- Holds the middle of a plastic cover under a battery tray, so that the cover can't be pushed up against live copper bars.
- The tray's underside and the cover's inner face are 36 mm apart and parallel.
- Each has a 5.5 mm hole on the post's axis. The tray is 3 mm thick, the cover 2 mm. Both screws are M5 x 10.
- A sheathed lead passes with its near side 9 mm from the axis.
- Load: the cover's weight, and knocks from below.
- The cover comes off for service; the post should stay on the tray.
- Quantity: 150 a year.

This is a spacer with a thread at each end. I turn it from 14 mm 6061-T6 bar and part it off at 36 mm. At 150 a year a lathe needs nothing but the bar. The diameter leaves 4.5 mm of metal round an M5 thread and stays 2 mm clear of the lead beside it.

Each end is tapped 10 mm deep. The screws reach in 7 mm through the tray and 8 mm through the cover, so neither bottoms. The tapping drills go 12.4 mm deep and leave about 11 mm solid between them. With separate threads, the lower screw can be taken out while the upper one keeps the post on the tray.

CAD program (build123d, mm):

```python
"""Cover post."""

from collections import namedtuple
from build123d import *

HOLE_LEAD = 0.3
TRAY_Z = 515
TRAY_T = 3
COVER_Z = 474
BAY_POST_D = 14
Z = Vector(0, 0, 1)
STAND = (Align.CENTER, Align.CENTER, Align.MIN)
PITCH = {3: 0.5, 4: 0.7, 5: 0.8, 6: 1, 8: 1.25, 10: 1.5, 12: 1.75}
Drilled = namedtuple("Drilled", "at along d depth kind fine", defaults=["drill", None])


def pilot(hole):
    """Diameter and depth of the drill that goes before a tap."""
    return round(hole.d - (hole.fine or PITCH[hole.d]) + 0.01, 1), hole.depth + 3 * PITCH[hole.d]


def drill(holes):
    tools = []
    for hole in holes:
        start = Vector(hole.at) - Vector(hole.along) * 0.5
        tools.append(Solid.make_cylinder(hole.d / 2, hole.depth + 0.5, Plane(start, z_dir=hole.along)))
        if hole.kind == "tap":
            d, depth = pilot(hole)
            tools.append(Solid.make_cylinder(d / 2, depth + 0.5, Plane(start, z_dir=hole.along)))
        if hole.kind == "ream":
            tools.append(Solid.make_cone(hole.d / 2 + HOLE_LEAD + 0.5, hole.d / 2 - 0.2, HOLE_LEAD + 0.7, Plane(start, z_dir=hole.along)))
    add(tools, mode=Mode.SUBTRACT)


COVER_T = 2
COVER_POST_L = TRAY_Z - TRAY_T - COVER_Z - COVER_T
COVER_POST_HOLES = [Drilled((0, 0, 0), Z, 5, 10, "tap"), Drilled((0, 0, COVER_POST_L), -Z, 5, 10, "tap")]
d = BAY_POST_D
length = COVER_POST_L
holes = COVER_POST_HOLES

with BuildPart() as part:
    Cylinder(d / 2, length, align=STAND)
    drill(holes)

result = part.part
```
